Two of these hold a robot's battery pack on the hull's floor. Measure from the floor and from the pack's mid-plane.

The pack is 46 mm wide, 44 mm high and weighs 0.58 kg. A foam pad, 5 mm thick when free and 20 mm wide, lies on top under each of them and should be squeezed by about a third. M3 studs stand up from the floor 37 mm to each side. A circuit board's edge lies 44 mm to one side, 6 mm above the floor.

When the robot drops off a step, allow for ten times the pack's weight, shared by both. The pack must come out with a nut driver. Forty a year.

Ten times 5.7 N, shared by two, is 28 N on each strap, or 14 N on each ear. With about 12 mm from leg to stud, a 20 × 1.9 mm section bends with 14 × 12 / 12 = 14 MPa. Sheet of 5052-H32 is therefore ample, and it takes the 3 mm bends without cracking.

The strap is a hat shape, laser-cut flat. The ears are bent first, then the legs.

Its legs stand 23.3 mm from the mid-plane, 0.3 mm clear of the pack. The underside of the top is 47.4 mm above the floor. That leaves 3.4 mm for the 5 mm pad, which takes up differences in the pack's height and stops rattle.

The ears have 3.4 mm holes for the studs and end 43 mm out, just short of the circuit board's edge.

CAD program (CadQuery, mm):

```python
"""Battery strap."""

import math
import cadquery as cq

SHEET = 1.9
BEND_R = 3
CLEAR = {2.5: 2.9, 3: 3.4, 4: 4.5, 6: 6.6}
CORNER_GAP = 0.3
BATTERY = (46, 115, 44)
STRAP_W = 20
STRAP_STUD = 37
STRAP_EAR = 43
PAD_T = 3.4
STRAP_LEG, STRAP_TOP = BATTERY[0] / 2 + CORNER_GAP + SHEET, BATTERY[2] + PAD_T + SHEET

half = [(STRAP_EAR, 0), (STRAP_EAR, SHEET), (STRAP_LEG, SHEET), (STRAP_LEG, STRAP_TOP)]
inside = [(STRAP_LEG - SHEET, 0), (STRAP_LEG - SHEET, STRAP_TOP - SHEET)]
section = half + [(-x, z) for x, z in half[::-1] + inside] + inside[::-1]


def at(*spots):
    return lambda e: any(math.dist((abs(e.Center().x), e.Center().z), spot) < 0.01 for spot in spots)


strap = (
    cq.Workplane("XZ")
    .polyline(section)
    .close()
    .extrude(STRAP_W / 2, both=True)
)
strap = strap.edges("|Y").filter(at(half[2], inside[1])).fillet(BEND_R)
strap = strap.edges("|Y").filter(at(half[3], inside[0])).fillet(BEND_R + SHEET)

holes = (
    cq.Workplane("XY")
    .pushPoints([(-STRAP_STUD, 0), (STRAP_STUD, 0)])
    .circle(CLEAR[3] / 2)
    .extrude(SHEET)
)

result = strap.cut(holes)
```
